A 3 mm fibre cord is anchored to its plug by aramid yarn, crimped over a small post that sticks out of the plug's moulded plastic rear body. From that body's back face, the plastic is a 4.42 mm square block 3.9 mm deep with a 1.6 mm bore, which the post continues for a sliding 0.9 mm buffered fibre; behind the face, a soft sleeve of 3.2 mm bore is squeezed by a hexagon die over the first 4.5 mm, closing on 0.05 mm of packed yarn. The joint has to hold 50 N of pull as well as twist from the cord, and 400,000 posts are used each year.

The die squeezes hard and the crimp must stay tight for years, so the post is brass. C360 turns freely, and bright 2.8 mm bar needs no turning on the outside: grooves, knurl and bore are cut in one chucking.

At 2.8 mm the post leaves 0.2 mm all round inside the open sleeve for threading the yarn. It stands 5.0 mm out, just past the crimp. Three grooves, 0.6 mm wide and 0.15 mm deep, trap yarn as the sleeve closes.

The other 3.2 mm is buried in the plastic. A waist of 2.3 mm, 1.2 mm long, holds against pull: its shoulder offers π/4 × (2.8² − 2.3²) = 2.0 mm², so 50 N presses the plastic at 25 MPa. The waist is also the thinnest section, 2.1 mm² around the bore, at 23 MPa. A knurl on the lands either side of it holds against twist.

The model, in OpenSCAD:

```openscad
// Crimp post. z = 0 is the rear body's back face. In the plastic, a groove holds
// the post against pull and a knurl on both lands against twist; the knurl is
// drawn smooth

$fn = 96;

REAR_BORE = 1.6;
POST_D = 2.8;
POST_IN = 3.2;
POST_OUT = 5.0;
POST_KEY_D = 2.3;
POST_KEY_Z = -2.2;
POST_KEY_L = 1.2;
RIB_PITCH = 1.4;
RIB_GROOVE = 0.6;
RIB_DEPTH = 0.15;

eps = 0.01;

module tube(outer, bore, length, z = 0) {
    translate([0, 0, z])
        difference() {
            cylinder(d = outer, h = length);
            translate([0, 0, -eps])
                cylinder(d = bore, h = length + 2 * eps);
        }
}

// Where the three grooves that trap the yarn begin.
function rib_grooves(start) =
    [for (k = [0:2]) start + (k + 1) * RIB_PITCH - RIB_GROOVE];

difference() {
    tube(POST_D, REAR_BORE, POST_IN + POST_OUT, -POST_IN);
    tube(POST_D + 2 * eps, POST_KEY_D, POST_KEY_L, POST_KEY_Z);
    for (z = rib_grooves(0))
        tube(POST_D + 2 * eps, POST_D - 2 * RIB_DEPTH, RIB_GROOVE, z);
}
```
